- Links the magnet ring of an outrunner motor to its shaft and propeller, and lets cooling air through.
- Datum: the motor's mounting face, z toward the propeller.
- Shaft flange: 54 mm across, face at z = 66, with a 19.97 mm pilot. On a 20 mm radius it has four M6 threads on the diagonals and two M4 on the x axis.
- The propeller hub's foot, 60 mm across, rests at z = 76. Two ears 40 mm wide reach from it along the x axis to 68 mm radius; under each, at 48 mm radius, the end of an M10 bolt stands out down to z = 74.
- Steel magnet ring: bore 145.40, outside 152, upper edge at z = 64. Four holes for countersunk M3 at z = 59.25, at 22.5° and every 90°. Magnets 3 mm thick line its bore up to z = 54.
- Fixed stator: 138 mm across up to z = 54; windings within 66.2 mm radius up to z = 59.5.
- Torque 69 N m peak, 2,700 rpm. Air of -20 to 50 °C; the motor runs hotter.
- 320 a year.

The magnets run close to the stator, so rim, flange seat and pilot bore must share one axis. I turn all three in one chucking from 6061-T6, then mill the vents.

The rim is 145.48 mm across, 0.08 mm over the steel ring's bore. Aluminium shrinks more in frost: 11.5 × 10⁻⁶ × 145 × 40 K = 0.067 mm at -20 °C, so only about 0.01 mm of grip remains, which tolerances can use up. Heat tightens it. Four M3 screws into the 5 mm rim therefore have to carry the torque alone in frost: 69 N m / 0.0727 m / 4 = 237 N each.

Eight vents between 40 and 67 mm radius leave ribs 9 mm wide. At 69 N m each rib carries about 160 N sideways, which bends it to roughly 30 MPa.

The rim is stepped back from the stator's teeth, 2.5 mm above them and 1.2 mm outside. A boss of 64 mm lifts the hub to z = 76, 4 mm above the ribs. Two countersunk M4 hold the cap while the propeller is off.

CAD program (CadQuery, mm):

```python
"""Bell cap."""

import math
import cadquery as cq

CLEAR = {3: 3.4, 4: 4.5, 5: 5.5, 6: 6.6, 8: 8.4, 10: 10.2, 12: 13}
FLAT_HEAD, SINK = 2.24, 0.2  # ISO 10642 heads, in diameters, and how far they lie under the face
STACK_Z = 12
STACK_H = 42
BASE_H = STACK_Z + STACK_H
STATOR_D = 138
AIR_GAP = 0.7
MAGNET_T = 3
BELL_D, BAND_Z = 152, (9, 64)
BAND_BORE = STATOR_D + 2 * (AIR_GAP + MAGNET_T)
RIM_T, RIM_SHRINK, RIM_SCREWS = 5, 0.08, 4  # the band is shrunk and screwed on the cap's rim
RIM_RELIEF = (1.2, 2)  # the rim is stepped back from the stator's teeth, outward and upward
FLANGE_Z = (56, 66)
SHAFT_PILOT_D = 20
CAP_TOP, CAP_BOSS, CAP_BOSS_D = 72, 76, 64
VENT_R, VENTS, VENT_RIB, VENT_CORNER = (40, 67), 8, 9, 4.5
PROP_SCREW_R = 20


def polar(r, angle):
    return r * math.cos(math.radians(angle)), r * math.sin(math.radians(angle))


def square(r):
    """Four places on a circle, on the diagonals."""
    return [polar(r, 45 + 90 * k) for k in range(4)]


def countersink(d):
    """Diameter of the seat of a countersunk screw."""
    return FLAT_HEAD * d + 2 * SINK


RIM_R, RIM_Z = (BAND_BORE + RIM_SHRINK) / 2, BASE_H + 0.5
CAP_SCREWS = [(PROP_SCREW_R, 0), (-PROP_SCREW_R, 0)]  # they keep the bell on its shaft without a propeller


def round_the_bell(r):
    """The planes of the band's screws at radius r, each under a rib of the cap."""
    return [cq.Plane(origin=(*polar(r, angle), (RIM_Z + BAND_Z[1]) / 2), normal=(*polar(1, angle), 0))
            for angle in (180 / VENTS + 360 * k / RIM_SCREWS for k in range(RIM_SCREWS))]


CAP_OUTSIDE = [(RIM_R - 0.5, RIM_Z), (RIM_R, RIM_Z + 0.5), (RIM_R, BAND_Z[1]), (BELL_D / 2, BAND_Z[1]), (BELL_D / 2, BAND_Z[1] + 2),
               (62, CAP_TOP), (CAP_BOSS_D / 2, CAP_TOP), (CAP_BOSS_D / 2, CAP_BOSS)]
RIM_STEP = (STATOR_D / 2 + RIM_RELIEF[0], RIM_Z + RIM_RELIEF[1])
CAP_INSIDE = [(SHAFT_PILOT_D / 2, CAP_BOSS), (SHAFT_PILOT_D / 2, FLANGE_Z[1] + 1), (SHAFT_PILOT_D / 2 + 1, FLANGE_Z[1]), (64, FLANGE_Z[1]),
              (RIM_R - RIM_T, BAND_Z[1]), (RIM_R - RIM_T, RIM_STEP[1]), RIM_STEP, (RIM_STEP[0], RIM_Z)]


def cap_vent():
    """The vent on +x, between two ribs with parallel sides."""
    inner, outer = VENT_R
    a_inner, a_outer = (180 / VENTS - math.degrees(math.asin(VENT_RIB / 2 / r)) for r in VENT_R)
    return (
        cq.Workplane("XY")
        .moveTo(*polar(inner, -a_inner))
        .lineTo(*polar(outer, -a_outer))
        .threePointArc((outer, 0), polar(outer, a_outer))
        .lineTo(*polar(inner, a_inner))
        .threePointArc((inner, 0), polar(inner, -a_inner))
        .close()
        .extrude(CAP_BOSS)
        .edges("|Z")
        .fillet(VENT_CORNER)
    )


cap = cq.Workplane("XZ").polyline(CAP_OUTSIDE + CAP_INSIDE).close().revolve(360, (0, 0, 0), (0, 1, 0))

vent = cap_vent()
for k in range(VENTS):
    cap = cap.cut(vent.rotate((0, 0, 0), (0, 0, 1), 360 * k / VENTS))

cap = (
    cap.faces(">Z").workplane(origin=(0, 0, CAP_BOSS))
    .pushPoints(square(PROP_SCREW_R))
    .hole(CLEAR[6])
    .faces(">Z").workplane(origin=(0, 0, CAP_BOSS))
    .pushPoints(CAP_SCREWS)
    .cskHole(CLEAR[4], countersink(4), 90)
)

for plane in round_the_bell(RIM_R):
    cap = cap.cut(cq.Workplane(plane).circle(3 / 2).extrude(RIM_T + 1, both=True))  # M3

result = cap
```
